- Wall between a waste-bottle recess and the electrics of a wafer coater. A liquid trap behind it must stay within reach.
- Zero is the floor's upper face, on the recess's centreline; mm.
- Floor and roof are 8 mm polypropylene, with facing grooves 8.2 wide and 2 deep. The roof's underside is at 204.
- The recess's side walls, also polypropylene, butt against the front face; they occupy 87 to 95 each side of the centreline.
- Hatch: a plate 112 × 156 on the front face, centred at 89, with four M4 screws at ±49 and heights 18 and 160.
- Trap bowl: 44 across, on the centreline behind the wall, from 48 to 132. It is unscrewed by hand, sinks 21 and comes out forward.
- The roof carries the full bottle, 0.6 kg or 6 N.
- Spilt resist, acetone, PGMEA and isopropanol must not pass.
- 150 pieces a year.

The trap bowl decides the opening. Once it has sunk by 21, its foot is at 27, so the opening starts at 25 and runs up to 153. Its width of 84 leaves 20 on each side of the 44 mm bowl for fingers.

The wall is 8 mm PP sheet, routed. It welds to the floor, roof and side walls, so a puddle can't get behind it; splashes at the hatch's unsealed joint are to be tested. The 6 N of the bottle is nothing to it.

- **Height 208:** the 204 between floor and roof, plus 2 into each groove. The grooves hold the wall upright for welding.
- **Width 190:** it covers the ends of both side walls, so each corner is a plain butt joint.
- **Hatch seat:** the opening is 14 smaller than the hatch on every side. About 10 of sheet remains between each screw's hole and the opening's rounded corner.
- **Screw holes:** 5 mm, for brass M4 inserts, since the hatch is taken off whenever the trap is emptied.

The model, in build123d:

```python
"""Recess back. Zero is the middle of the front face's lower edge, 2 below the floor's upper face."""

from build123d import *

CUT = Mode.SUBTRACT
UP = (0, 0, 1)
DOWN = (0, 0, -1)
BACK = (0, 1, 0)
INSERT_HOLE = {4: 5, 5: 6, 8: 9}


def corners(x, y, z=0):
    return [Vector(i * x, j * y, z) for j in (-1, 1) for i in (-1, 1)]


def facing(at, way, x_dir=None):
    return Plane(at, x_dir=x_dir, z_dir=way).location


WALL = 8
FOOT_H = 15
FLOOR_Z = FOOT_H + WALL
RECESS_W, RECESS_Z = 174, 227
DADO_DEPTH = 2
RECESS_WALL_H = RECESS_Z - FLOOR_Z + 2 * DADO_DEPTH
HATCH_W = 112
HATCH_H = 156
HATCH_R = 7
HATCH_LAP = 14
HATCH_Z = 112
HATCH_SCREWS = corners((HATCH_W - HATCH_LAP) / 2, (HATCH_H - HATCH_LAP) / 2)


def boss(places, d, length, way=UP, mode=Mode.ADD):
    with Locations(*[facing(p, way) for p in places]):
        Cylinder(d / 2, length, align=(Align.CENTER, Align.CENTER, Align.MIN), mode=mode)


def drill(places, d, depth, way=DOWN):
    boss(places, d, depth, way, CUT)


middle = HATCH_Z - FLOOR_Z + DADO_DEPTH
with BuildPart() as p:
    with BuildSketch(Plane.XZ):
        Rectangle(RECESS_W + 2 * WALL, RECESS_WALL_H, align=(Align.CENTER, Align.MIN))
        with Locations((0, middle)):
            RectangleRounded(HATCH_W - 2 * HATCH_LAP, HATCH_H - 2 * HATCH_LAP, HATCH_R, mode=CUT)
    extrude(amount=-WALL)
    drill([(s.X, 0, middle + s.Y) for s in HATCH_SCREWS], INSERT_HOLE[4], WALL, BACK)

result = p.part
```
